When a strapping tool's feed wheel is lifted, this link swings the side guide open; when the wheel drops, it closes the guide again.

- Wheel shaft: 14 mm, at the datum 0/0 (x/z, wheel down). It rises by 5.8/3.8 mm and also turns inside the link.
- Guide's pin: 4 mm, at -30.5/-6 mm with the wheel down.
- Room along the shaft: 1.9 mm between the rocker's arm and the turning wheel, which is 32 mm across.
- Load: only the friction of the guide, in pull and push.
- Dust and damp, with weekly oil.
- Quantity: 2,000 a year.

Only 1.9 mm is free beside the wheel, so the link has to be a flat strip. I take 1.52 mm spring steel, which leaves nearly 0.4 mm of play. It springs back if it is knocked while the tool is apart, where soft sheet of this thickness would stay bent and rub on the wheel.

Laser cutting gives the outline and both holes in one step, so their spacing of 31.1 mm needs no jig. The part is then tumbled and blackened.

The holes are 14.2 and 4.2 mm, 0.2 mm over the shaft and the pin, because the link must turn freely on both. The large eye is 24 mm across, with a rim of 4.9 mm around the shaft. The arm is 8 mm wide and leaves 1.9 mm around the pin, enough for a load that is only friction.

The part in CadQuery (millimetres):

```python
"""Guide link, drawn flat: the wheel shaft is at the origin, and the brief's z is y here."""

from math import atan2, degrees, dist
import cadquery as cq

END_PLAY = 0.2
AXLE = (103, 30.5)
FRONT_BEARING = (14, 20, 12)
GUIDE_PIN = (72.5, 24.5)
GUIDE_PIN_D = 4
LINK_T = 1.52

pin = (GUIDE_PIN[0] - AXLE[0], GUIDE_PIN[1] - AXLE[1])
arm = (
    cq.Workplane("XY")
    .center(pin[0] / 2, pin[1] / 2)
    .slot2D(dist(AXLE, GUIDE_PIN) + 8, 8, degrees(atan2(pin[1], pin[0])))
    .extrude(LINK_T)
)

# the feed shaft pulls the guide pawl open as the wheel lifts
link = (
    cq.Workplane("XY")
    .circle(12)
    .extrude(LINK_T)
    .union(arm)
    .faces(">Z")
    .workplane(origin=(0, 0, 0))
    .hole(FRONT_BEARING[0] + END_PLAY)
    .pushPoints([pin])
    .hole(GUIDE_PIN_D + END_PLAY)
)

result = link
```
